The last gear of a winch servo drives the line drum and, through a small clip, the position sensor. Datum: its axis, with Z 0 at the underside of the lower bearing.

- Lower bearing 6 × 10 × 2.5, Z 0 to 2.5. Its inner ring sits on a fixed stud.
- Driven by a 14-tooth pinion, module 0.4, shift +0.3, at 10.8 mm, full teeth from Z 0.1 to 4.55. Ratio 40:14.
- Another wheel comes within 3.84 mm of the axis from Z 4.55 to 6.75.
- Sensor clip, 4.0 × 3.0 mm, opening to 3.65, top at Z 6.3. It must turn with this gear.
- Upper bearing, bore 6, Z 7.15 to 9.65. An O-ring runs on the shaft up to Z 10.9.
- Drum: 25-tooth spline, 5.9 mm, Z 11.1 to 15.8, M3 screw.
- 0.88 N·m at stall, with 69 N of side pull at the shaft's end. Spray reaches the drum end.
- The shop's finest hob is module 0.3. 10,000 a year.

The spline's pitch is about 0.7 mm, near module 0.22, which is finer than the shop can hob. Metal injection moulding forms spline, wheel and clip slot in one piece of stainless 420, and the volume carries the tool. The M3 thread is tapped, the gear hardened to 40 HRC, and the bearing seats ground.

The wheel is 4 mm wide. Its teeth carry 882 / 8 = 110 N, so with a form factor of 0.35 the root stress is 110 / (4 × 0.4 × 0.35) = 196 MPa.

The lower bearing is pressed into a 9.99 mm recess inside the wheel, which saves its height. Above the wheel the shaft is 7 mm across and clears the neighbouring wheel by 0.34 mm. The 5.99 mm journal slides into the upper bearing and also serves the O-ring. The slot, 4.1 × 3.9 mm, turns the clip by its 4 mm width and leaves its legs room to open.

The model, in CadQuery:

```python
"""Output gear."""

import math
import cadquery as cq

DECK = 23.3
LEAD_IN = 0.3
END_PLAY = 0.15
GEAR_GAP = 0.55
OUTPUT_WHEEL = (0.4, 40, -0.3)
PRESSURE_ANGLE = 20
BACKLASH = 0.04
FIRST_FACE, SECOND_FACE, OUTPUT_FACE, THIRD_FACE = 1.2, 1.5, 4.0, 2.2
STUB_PROUD = 0.05


def tip_d(gear):
    return gear[0] * (gear[1] + 2 + 2 * gear[2])


FIRST_Z = DECK + 0.3
SECOND_Z = FIRST_Z + FIRST_FACE + GEAR_GAP
FIRST_PINION_TOP = SECOND_Z + SECOND_FACE + GEAR_GAP
OUTPUT_Z = FIRST_PINION_TOP + 0.3
THIRD_Z = OUTPUT_Z + OUTPUT_FACE + GEAR_GAP
PINION_TOP = THIRD_Z + THIRD_FACE + STUB_PROUD
BUSH_Z = PINION_TOP + END_PLAY
SPLINE_TEETH, SPLINE_D, SPLINE_ROOT, SPLINE_CHAMFER = 25, 5.9, 5.3, 0.4  # 25T servo horn spline
SPLINE_FOOT, SHAFT_END = 38.8, 43.5
HORN_THREAD, HORN_THREAD_DEEP, HORN_DRILL, HORN_DRILL_DEEP, HORN_SINK = 3.0, 5.0, 2.5, 6.5, 3.7  # M3 horn screw
BEARING_BORE, BEARING_D, BEARING_W = 6.0, 10.0, 2.5  # MR106
BEARING_SHOULDER = 7.0
BEARING_RELIEF = 8.8
RELIEF_DEEP = 0.3
RECESS_D = BEARING_D - 0.01
JOURNAL_D = BEARING_BORE - 0.01
UPPER_BEARING_Z = BUSH_Z + 0.2
SLOT_SIZE, SLOT_R, SLOT_DEEP = (4.1, 3.9), 0.2, 3.7  # for the drive clip


def polar(r, angle):
    return r * math.cos(math.radians(angle)), r * math.sin(math.radians(angle))


def pad(size, r):
    return cq.Sketch().rect(*size).vertices().fillet(r)


def half_tooth(gear, r, backlash):
    """Half the angle that an involute tooth fills at radius r."""
    module, count, shift = gear
    alpha = math.radians(PRESSURE_ANGLE)
    base = module * count / 2 * math.cos(alpha)
    thick = module * (math.pi / 2 + 2 * shift * math.tan(alpha)) - backlash
    roll = math.acos(min(base / r, 1))
    return math.degrees(thick / (module * count) + math.tan(alpha) - alpha - math.tan(roll) + roll)


def teeth(gear, backlash=BACKLASH):
    """A spur gear's outline, with one tooth on +X."""
    module, count, _ = gear
    tip = tip_d(gear) / 2
    root = tip - 2.25 * module
    radii = [root + (tip - root) * k / 4 for k in range(5)]
    half = [half_tooth(gear, r, backlash) for r in radii]
    outline = cq.Workplane("XY").moveTo(*polar(root, -half[0]))
    for k in range(count):
        turn = 360 * k / count
        near = [polar(r, turn - a) for r, a in zip(radii, half)]
        far = [polar(r, turn + a) for r, a in zip(radii[::-1], half[::-1])]
        outline = (
            outline.spline(near[1:], includeCurrent=True)
            .threePointArc(polar(tip, turn), far[0])
            .spline(far[1:], includeCurrent=True)
            .threePointArc(polar(root, turn + 180 / count), polar(root, turn + 360 / count - half[0]))
        )
    return outline.close()


def serration(count=SPLINE_TEETH, root=SPLINE_ROOT, crest=SPLINE_D):
    tooth = [(root, -0.42), (crest, -0.1), (crest, 0.1), (root, 0.42)]
    return [polar(d / 2, (k + part) * 360 / count) for k in range(count) for d, part in tooth]


def turned(profile):
    """Revolves a half section, given as (diameter, z), about Z."""
    return cq.Workplane("XZ").polyline([(d / 2, z) for d, z in profile]).close().revolve(360, (0, 0, 0), (0, 1, 0))


def clip_slot(z):
    slot = cq.Workplane("XY", origin=(0, 0, z)).placeSketch(pad(SLOT_SIZE, SLOT_R)).extrude(SLOT_DEEP)
    mouth = (
        cq.Workplane("XY", origin=(0, 0, z))
        .placeSketch(pad([size + 2 * LEAD_IN for size in SLOT_SIZE], SLOT_R + LEAD_IN))
        .extrude(LEAD_IN + 0.1, taper=45)
    )
    return slot, mouth


shoulder, spline_foot, end = (z - OUTPUT_Z for z in (UPPER_BEARING_Z - END_PLAY, SPLINE_FOOT, SHAFT_END))
recess = BEARING_W + RELIEF_DEEP

gear = cq.Workplane("XY", origin=(0, 0, spline_foot)).polyline(serration()).close().extrude(end - spline_foot)
gear = gear.cut(turned([(SPLINE_D - 2 * SPLINE_CHAMFER, end), (SPLINE_D + 2, end - SPLINE_CHAMFER - 1), (SPLINE_D + 2, end)]))
gear = gear.union(turned([(0, OUTPUT_FACE), (BEARING_SHOULDER, OUTPUT_FACE), (BEARING_SHOULDER, shoulder), (JOURNAL_D, shoulder),
                          (JOURNAL_D, spline_foot - 0.2), (SPLINE_D + 0.02, spline_foot), (0, spline_foot)]))
gear = gear.union(teeth(OUTPUT_WHEEL).extrude(OUTPUT_FACE))
# Recess for the lower bearing, and the drive clip's slot
gear = gear.cut(turned([(0, 0), (RECESS_D + 2 * LEAD_IN, 0), (RECESS_D, LEAD_IN), (RECESS_D, BEARING_W), (BEARING_RELIEF, BEARING_W),
                        (BEARING_RELIEF, recess), (0, recess)]))
slot, mouth = clip_slot(recess)
gear = gear.cut(slot).cut(mouth)
gear = gear.cut(turned([(0, end), (HORN_SINK, end), (HORN_THREAD, end - (HORN_SINK - HORN_THREAD) / 2), (HORN_THREAD, end - HORN_THREAD_DEEP),
                        (HORN_DRILL, end - HORN_THREAD_DEEP), (HORN_DRILL, end - HORN_DRILL_DEEP), (0, end - HORN_DRILL_DEEP - 0.75)]))

result = gear
```
